Each gas flow controller needs two of these pipe connections, so 8,000 a year. One end takes an R 1/4 male pipe to ISO 7-1; the other enters a 9/16-18 UNF port in a 10 mm thick flange, whose mouth is Ø15 for 2.8 mm, opening to Ø15.6 at the face, and seals there on a 12 × 2 O-ring. It carries clean dry gas at 0.5 MPa, 0.6 on test, must be held by a spanner while the pipe is screwed in, and takes 300 N across its outer end; screw heads begin 11 mm from its axis, the mounting plate lies 12 mm below it, and it may stand out 32 mm.

A spanner grip and two coaxial threads point to turning from 17 mm hexagon bar, in 316L for the clean gas. The corners measure 19.6 mm across, which clears the screw heads and the plate.

The socket is parallel Rp 1/4, 14 mm deep, which ISO 7-1 pairs with a taper R end; sealant on the thread makes the joint. The hexagon leaves 1.9 mm of wall outside that thread at the flats.

The stud is 9.5 mm long, so it stays inside the 10 mm flange. A 12 mm neck behind its thread holds the O-ring and squeezes it 25% in the Ø15 mouth. A Ø16.8 collar seats on the face outside the mouth, so the joint closes metal to metal.

The neck, with its 7 mm bore, is the weakest section: 300 N × 26.8 mm ÷ 150 mm³ = 54 MPa, well under 316L's yield of about 170.

The model, in CadQuery:

```python
"""Fitting."""

from math import cos, radians, tan
import cadquery as cq

HEX_AF, FITTING_L, COLLAR_D, COLLAR_L, FITTING_BORE = 17, 24, 16.8, 4.5, 7
PIPE_D = 13.157
PIPE_MOUTH, PIPE_L, PIPE_DRILL, PIPE_DRILL_L = 13.4, 14, 11.45, 16.5  # depths
STUD_D = 14.29
STUD_L = 9.5
NECK_D = 12
NECK_L = 2.8


def turned(*corners):
    """A round piece, from the (diameter, z) corners of its half section."""
    return (
        cq.Workplane("XZ")
        .polyline([(d / 2, z) for d, z in corners])
        .close()
        .revolve(360, (0, 0), (0, 1))
    )


def drill(d, depth):
    """A blind hole's cutter with its 140 degree point, down from z = 0."""
    return turned((0, 0), (d, 0), (d, -depth), (0, -depth - d / 2 * tan(radians(20))))


HEX_BEVEL = 1.6 * tan(radians(30))
FITTING_STUD = [
    (STUD_D - 2, -STUD_L),
    (STUD_D, 1 - STUD_L),
    (STUD_D, -NECK_L),
    (NECK_D, -NECK_L),
    (NECK_D, 0),
    (COLLAR_D, 0),
    (COLLAR_D, COLLAR_L),
    (COLLAR_D + 3.2, COLLAR_L + HEX_BEVEL),
]
FITTING_MOUTH = [(COLLAR_D + 3.2, FITTING_L - HEX_BEVEL), (COLLAR_D, FITTING_L)]

hexagon = (
    cq.Workplane("XY")
    .polygon(6, HEX_AF / cos(radians(30)))
    .extrude(FITTING_L, both=True)
)

fitting = (
    turned((0, -STUD_L), *FITTING_STUD, *FITTING_MOUTH, (0, FITTING_L))
    .intersect(hexagon)
    .faces(">Z")
    .workplane()
    .hole(FITTING_BORE)
    .faces(">Z")
    .workplane()
    .cskHole(PIPE_D, PIPE_MOUTH, 90, PIPE_L)
    .cut(drill(PIPE_DRILL, PIPE_DRILL_L).translate((0, 0, FITTING_L)))
)

result = fitting
```
